A mobile robot looks ahead with a scanning lidar and, below it, a depth camera behind a small window. One part should hold both in line. Distances are ahead of the wheel axle, heights above the floor.

- Floor plate: top at 31, with two M5 threads at 420, 54 mm each side of the centre line.
- Lidar: 220 g, seat at height 135, axis at 415. Four M4 screws from below, at 410 and 435, 20 mm each side.
- Camera: 110 g, 90 wide, 38 deep, axis at height 94, looking straight ahead. Two M4 screws from behind, 45 apart.
- The inner face of the window's frame is at about 445; control modules begin at 393.
- Dry indoor use with floor shocks. Quantity: 300 a year.

Between the modules and the window there are 52 mm, and the camera takes 38 of them. That leaves room for a sheet but not for a frame. I make one strip of 3 mm S235, laser-cut, bent twice into a C that opens forward, and powder coated.

The upright's back stands at 396, 3 mm ahead of the modules. The camera on its front face then ends at 437, about 8 mm behind the window's frame. The heads of its screws lie in the 3 mm behind the upright, so they must be button heads: these are 2.2 mm high and leave 0.8 mm, while M4 cap heads, 4 mm high, would strike the modules. The top flange is the lidar's shelf, with its upper face at 135. Both sensors sit on the same sheet, so their direction to each other depends on one bend and not on two brackets. The lower bend tilts both together to the floor.

The strip is 128 wide at the floor, where its two feet are screwed down 108 mm apart, and 68 at the shelf. The middle of the lower flange is cut out between the feet. The bends have an inside radius of 3 mm, one sheet thickness. The cut-out starts at 412, 10 mm past the lower bend: at 404, only 2 mm past it, its edge would hang free in the press brake's die and pull out of shape. The flange bars a straight driver from the two lidar screws at 410, so these are turned with an angled hex key in the 98 mm between the flanges, before the camera goes on.

CAD program (CadQuery, mm):

```python
"""Sensor bracket. Carries the lidar on its shelf and the obstacle camera on its upright.

x = 0 is the wheel axle and ahead is -x; z = 0 is the floor.
"""

import cadquery as cq

FLOOR_Z = 25
LIDAR_X = -415
LIDAR_Z = 135
LIDAR_HOLES = [(x, y) for x in (5, -20) for y in (-20, 20)]
EYE = (0, 94, 108, 36)
BASE_T = 6
BASE_Z = FLOOR_Z + BASE_T
SHEET_T = 3
MAST_X = -396
MAST_FEET = [(-420, -54), (-420, 54)]
CLEAR = {3: 3.4, 4: 4.5, 5: 5.5, 6: 6.6, 8: 9, 10: 11}

MAST_OUTLINE = [
    (LIDAR_X - 18, BASE_Z),
    (MAST_X, BASE_Z),
    (MAST_X, LIDAR_Z),
    (LIDAR_X - 28, LIDAR_Z),
    (LIDAR_X - 28, LIDAR_Z - SHEET_T),
    (MAST_X - SHEET_T, LIDAR_Z - SHEET_T),
    (MAST_X - SHEET_T, BASE_Z + SHEET_T),
    (LIDAR_X - 18, BASE_Z + SHEET_T),
]

# bent strip, with an inside radius of one thickness
mast = (
    cq.Workplane("XZ")
    .polyline(MAST_OUTLINE)
    .close()
    .extrude(128 / 2, both=True)
    .edges("|Y and >>X[-2]")
    .fillet(SHEET_T)
    .edges("|Y and >X")
    .fillet(2 * SHEET_T)
)

base_cutout = (
    cq.Workplane("XY", origin=(LIDAR_X - 32, 0, BASE_Z))  # the cut-out starts 10 past the bend
    .rect(70, 64)
    .extrude(SHEET_T)
    .edges("|Z")
    .fillet(3)
)
shelf_cutouts = (
    cq.Workplane("YZ", origin=(MAST_X, 0, 0))
    .pushPoints([(-64, LIDAR_Z), (64, LIDAR_Z)])
    .rect(60, 44)
    .extrude(-60)
    .edges("|X")
    .fillet(3)
)
foot_holes = (
    cq.Workplane("XY", origin=(0, 0, BASE_Z))
    .pushPoints(MAST_FEET)
    .circle(CLEAR[5] / 2)
    .extrude(SHEET_T)
)
lidar_holes = (
    cq.Workplane("XY", origin=(LIDAR_X, 0, LIDAR_Z))
    .pushPoints(LIDAR_HOLES)
    .circle(CLEAR[4] / 2)
    .extrude(-SHEET_T)
)
camera_holes = (
    cq.Workplane("YZ", origin=(MAST_X, 0, 0))
    .pushPoints([(y, EYE[1]) for y in (-22.5, 22.5)])
    .circle(CLEAR[4] / 2)
    .extrude(5, both=True)
)

result = (
    mast.cut(base_cutout)
    .cut(shelf_cutouts)
    .cut(foot_holes)
    .cut(lidar_holes)
    .cut(camera_holes)
)
```
